A track's front idler slides to keep the track tight. Two of these bars, one on each side of a guide frame, carry its hub; we need 240 a year. Datum: the idler's axis, x forward, z up.

- The hub has a seat of 60 diameter, 10 long, for each bar and is welded to both.
- A cross piece 15 thick and 40 high goes through both bars. It is centred at z -60, with its front face at x -209, and passes the push of the tension spring.
- Two guides, 60.8 apart and centred at z -60, run from x -260 to -100; their corners are rounded to 5. The upper one is 19 high, and its front end must stop the bar after 60 of travel back. Forward travel is 30.
- Sideways there is 12.6 between the frame and the idler wheel.
- The track's teeth pass round the axis at a radius of 65, then run down and back at 49 degrees.

In hard reverse each bar takes 5 kN, pointing back and 24 degrees down. Expect mud.

The pull points back and down from the axis, so a bar set 60 lower lies close to its line and is bent little. At the guides' front end, with the idler mid-way, the bending is 4.57 kN x 60 - 2.03 kN x 100 = about 71 N m. On a 10 x 60 section that is 12 MPa, plus 8 from compression. The bending grows toward the head: just behind it the total is about 40, wherever the idler stands.

I cut it by laser from 10 mm S355: outline, 60.3 hub hole and slot in one go. Ten matches the hub's seat and leaves 2.6 of the side room.

The shank is 60 high, with 0.4 of play to each guide. It ends at x -268, so at full forward travel 138 of it is still guided. The slot is 15.5 x 40.4.

The head's back edge stands upright at x -40 and meets the upper guide after 60. The lower front corner is cut away on a slant; left square, it would reach 89 from the axis toward the track and catch the teeth.

The part in CadQuery (millimetres):

```python
"""Yoke bar."""

import cadquery as cq

IDLER_X = 668
IDLER_Z = 310
YOKE_Z, YOKE_H, YOKE_T, YOKE_L, YOKE_RING_R, YOKE_SEAT_D = 250, 60, 10, 268, 40, 60
CROSS_X = 444
CROSS_T = 15
CROSS_H = 40


def rounded(corners, thickness):
    """A plate through corners (x, z, radius), centred on the XZ plane."""
    plate = (
        cq.Workplane("XZ")
        .polyline([c[:2] for c in corners])
        .close()
        .extrude(thickness / 2, both=True)
    )
    for x, z, radius in corners:
        plate = plate.edges("|Y").edges(cq.selectors.NearestToPointSelector((x, 0, z))).fillet(radius)
    return plate


r, middle = YOKE_RING_R, YOKE_Z - IDLER_Z
low, high = middle - YOKE_H / 2, middle + YOKE_H / 2
bar = rounded(
    [(-YOKE_L, low, 5), (-r, low, 40), (r, -22, 30), (r, r, r - 2), (-r, r, r - 2), (-r, high, 5), (-YOKE_L, high, 5)],
    YOKE_T,
)
seat = cq.Workplane("XZ").circle(YOKE_SEAT_D / 2 + 0.15).extrude(YOKE_T, both=True)
slot = (
    cq.Workplane("XZ")
    .center(CROSS_X + CROSS_T - IDLER_X - (CROSS_T + 0.5) / 2, middle)
    .rect(CROSS_T + 0.5, CROSS_H + 0.4)
    .extrude(YOKE_T, both=True)
)

result = bar.cut(seat).cut(slot)
```
